We need 1,500 rods a year for the spring balancer of a heavy robot's shoulder. The rod passes through nested compression springs and pulls on the arm. Distances run back along the rod from the axis of the arm's pin.

- Front: an iron eye takes the pin. Its shank ends at 96 mm and has an M24 thread, which begins 9 mm inside the shank, behind a 25 mm opening, and ends 40 mm inside.
- Middle: the rod slides 213 mm through a greased bronze bush of 45.06 mm bore, with a lip wiper for 45 mm.
- Rear: the springs push a plate away from the arm. The plate's front face must sit at 666 mm. It is 30 mm thick there, with a 25 mm hole, and an M24 lock nut 28.7 mm high goes behind it.
- Pull: 15 to 27 kN with every swing of the arm, never a push.
- Dust and coolant mist reach the part outside the bush.

The rod only pulls, so its threads set the strength and the bush sets its diameter. At M24 the stress area is 353 mm²: 27 kN gives 76 MPa, and the swing between 15 and 27 kN only ±17 MPa. That is low for 42CrMo4, even in a thread.

The 45 mm length runs from 96 to 666 mm. Its two shoulders seat against the eye and the plate, so the nut and the eye are tightened against solid shoulders and the length is fixed without adjustment.

The front end is 34 mm long and its thread engages 25 mm, about one diameter. The rear one is 62 mm: 30 for the plate and 28.7 for the nut leave 3 mm showing, so the nut's locking ring is fully engaged.

The stock is 42CrMo4 bar, bought hard-chromed and ground to 45 f7 over the chrome, so only the ends are turned and threaded, in a collet that keeps them true to the ground surface. The chrome protects the sliding length from rust and from grit under the wiper. It can't be added to a shaft already ground to 45 mm: a layer of 0.02 mm would take 0.04 of the 0.06 mm play in the bush. At f7 the rod is 0.025 to 0.05 mm under 45, which leaves 0.085 to 0.11 mm.

CAD program (CadQuery, mm):

```python
"""Balancer rod. The axis of the arm's pin crosses z = 0, and the rod runs back from it toward -z."""

import cadquery as cq

LEAD_IN = 0.5
EYE_SHANK = 96
ROD_LENGTH = 570

rod = (
    cq.Workplane("XY", origin=(0, 0, -EYE_SHANK - ROD_LENGTH))
    .circle(45 / 2)
    .extrude(ROD_LENGTH)
    .edges("%CIRCLE")
    .chamfer(LEAD_IN)
)
shanks = (
    cq.Workplane("XY", origin=(0, 0, -EYE_SHANK - ROD_LENGTH - 62))
    .circle(24 / 2)
    .extrude(62 + ROD_LENGTH + 34)
    .edges("%CIRCLE")
    .chamfer(LEAD_IN)
)

result = rod.union(shanks)
```
